- Carries rotation from the middle to an outer chain case on a weeding tool. The cases may be slightly out of line.
- Distances are from the middle case. The driving shaft ends at 143, the driven one at 242; both ends are 13.97 in diameter.
- A 5 mm cross pin, 20 long, sits in each shaft, at 134 and 251. The pins are parallel.
- A fixed guard tube with a 27 mm bore surrounds the whole.
- Room along the shafts: 119 to 268.
- 150 rpm; 20 N m when a rotor jams and the motor stalls, and up to 33 N m in a blow, at which the rotor's shear pin breaks.
- Damp, with some mud. Must come apart without tools once the outer case is drawn off.
- 20 a year.

A rigid coupling would force the cases into line. This tube floats instead: its 15 mm bore leaves 0.5 mm all round the shafts, and slots in its ends drive on the cross pins.

The slots are 5.3 mm wide, cut through both walls and open at the ends, so the tube just slides off. Their closed ends stop 0.4 mm short of the pins, which keeps the tube in place between them. It reaches 8 mm past each pin, 133 mm in all.

The outside is 20 mm, flush with the pins' ends, so 3.5 mm remains to the guard. The 2.5 mm wall gives the pins something to bear on: 33 N m across 17.5 mm is 1,886 N a side. A round pin meets the slot's flat side only along a line, so it leaves a mark: at the hardness of stainless 304, about 1,600 MPa, it beds in until it bears on some 0.5 x 2.5 mm, which is about 0.01 mm deep and hardly adds to the slot's 0.3 mm of play. Torsion in the plain part is 31 MPa.

It is sawn from stainless tube, which needs no coating at the sliding slots, and the slots are milled.

CAD program (FreeCAD, mm):

```python
"""Short drive tube. It lies along z, and z = 0 is its middle, 192.5 from the middle case."""

import FreeCAD as App
import Part
from FreeCAD import Vector

SIDES = (1, -1)
ROW = 300  # spacing of the rice rows
STUB_END = 58
CROSS_END = 143
DRIVE_TUBE = (20, 2.5)
DRIVE_PIN = 5
PIN_IN = 9


def keyway(piece, wide, long, z, floor):
    """Cuts a round-ended slot along z in the piece, from x = floor 22 toward +x: here through both walls."""
    r = wide / 2
    top = z + long / 2
    bottom = z - long / 2
    a = Vector(floor, -r, bottom + r)
    b = Vector(floor, -r, top - r)
    c = Vector(floor, r, top - r)
    d = Vector(floor, r, bottom + r)
    slot = Part.Wire([
        Part.LineSegment(a, b).toShape(),
        Part.Arc(b, Vector(floor, 0, top), c).toShape(),
        Part.LineSegment(c, d).toShape(),
        Part.Arc(d, Vector(floor, 0, bottom), a).toShape(),
    ])
    return piece.cut(Part.Face(slot).extrude(Vector(22, 0, 0)))


def round_tube(d, wall, long):
    base = Vector(0, 0, -long / 2)
    outside = Part.makeCylinder(d / 2, long, base)
    bore = Part.makeCylinder(d / 2 - wall, long + 2, base - Vector(0, 0, 1))
    return outside.cut(bore)


TUBE_LAP = 8  # a drive tube reaches so far past each pin
DRIVE_SPANS = {"Long": (STUB_END - PIN_IN - ROW, PIN_IN - STUB_END), "Short": (CROSS_END - PIN_IN, ROW - STUB_END + PIN_IN)}  # from pin to pin


def tube_slots(span):
    """Width, length and middle of the slots, which open at a drive tube's ends."""
    return [(DRIVE_PIN + 0.3, 2 * (TUBE_LAP + DRIVE_PIN / 2 + 0.4), s * ((span[1] - span[0]) / 2 + TUBE_LAP)) for s in SIDES]


span = DRIVE_SPANS["Short"]

piece = round_tube(*DRIVE_TUBE, span[1] - span[0] + 2 * TUBE_LAP)
for slot in tube_slots(span):
    piece = keyway(piece, *slot, -DRIVE_TUBE[0] / 2 - 1)

result = piece
Part.show(result)
```
